- Holds a removable 60 mm square arm between two deck sheets whose facing sides are 64 mm apart.
- Datum: the socket's inner end on the arm's axis, x outward, y across, in mm.
- The arm's inner end rests at x = 63.
- Four 7 mm pillars cross vertically at x = 13 and 58, y = ±20.
- A connector is held to the floor by M3 screws at x = 44, y = ±8.
- The fuselage skin crosses on a slant, as far out as x = 162. A clamp 24 long must work outside it, pressing up from below with 1,500 N to take out the arm's play.
- An M4 bolt pins the arm 45 inside the mouth, 18 to one side: left on one aircraft side, right on the other.
- Load: 115 N upward, 430 beyond the mouth.
- 200 a year.

The decks want a flat-sided part 64 mm high, and the arm wants a square hole, so I saw 64 mm square tube with a 1.8 mm wall. That leaves 0.2 mm a side round the arm.

The length is 198 mm: the skin reaches x = 162, and the clamp and a few millimetres at each end need the rest. The arm then sits 135 mm deep, and its inner end presses on the socket with 115 × 430 / 135 = 366 N.

A closed tube would resist the clamp. Two slits, 6 mm wide and 75 mm long from the mouth, free a 49 mm tongue in the floor. It takes only about 11 N at the clamp to bend it 0.4 mm, the whole play, so nearly all the 1,500 N reaches the arm.

Bolt holes are drilled on both sides of the centre, so one part serves left and right. Pillar holes are 7.1 mm, for bonding.

CAD program (CadQuery, mm):

```python
"""Front socket."""

import cadquery as cq

CLEAR = {3: 3.4, 4: 4.5, 6: 6.6}
FRONT_SOCKET_L = 198
ARM_BOLT = (45, 18)
SOCKET, SOCKET_WALL, SOCKET_R = 64, 1.8, 4
SLIT_W, SLIT_L, SLIT_Y, SLIT_DEEP = 6, 75, 27.5, 4  # two slits make a tongue of the socket's floor
ROOT_PINS = [(x, y) for x in (13, 58) for y in (-20, 20)]  # from the socket's inner end
PILLAR_HOLE = 7.1
ROOT_SCREWS = [(44, -8), (44, 8)]


def box_tube(size, wall, radius, start, end):
    def bar(width, r):
        return (
            cq.Workplane("YZ")
            .workplane(offset=start)
            .rect(width, width)
            .extrude(end - start)
            .edges("|X")
            .fillet(r)
        )

    return bar(size, radius).cut(bar(size - 2 * wall, radius - wall))


def socket_bolts(length):
    """Both sides are drilled, for a left or a right arm."""
    return [(length - ARM_BOLT[0], s * ARM_BOLT[1]) for s in (1, -1)]


length = FRONT_SOCKET_L
top = cq.Workplane("XY", origin=(0, 0, SOCKET / 2))
bottom = cq.Workplane("XY", origin=(0, 0, -SOCKET / 2))

tube = (
    box_tube(SOCKET, SOCKET_WALL, SOCKET_R, 0, length)
    .cut(top.pushPoints(ROOT_PINS).circle(PILLAR_HOLE / 2).extrude(-SOCKET))
    .cut(top.pushPoints(socket_bolts(length)).circle(CLEAR[4] / 2).extrude(-SOCKET))
    .cut(bottom.pushPoints(ROOT_SCREWS).circle(CLEAR[3] / 2).extrude(SOCKET_WALL))
    .cut(
        bottom.pushPoints([(length, SLIT_Y), (length, -SLIT_Y)])
        .slot2D(2 * SLIT_L, SLIT_W)
        .extrude(SLIT_DEEP)
    )
)

result = tube
```
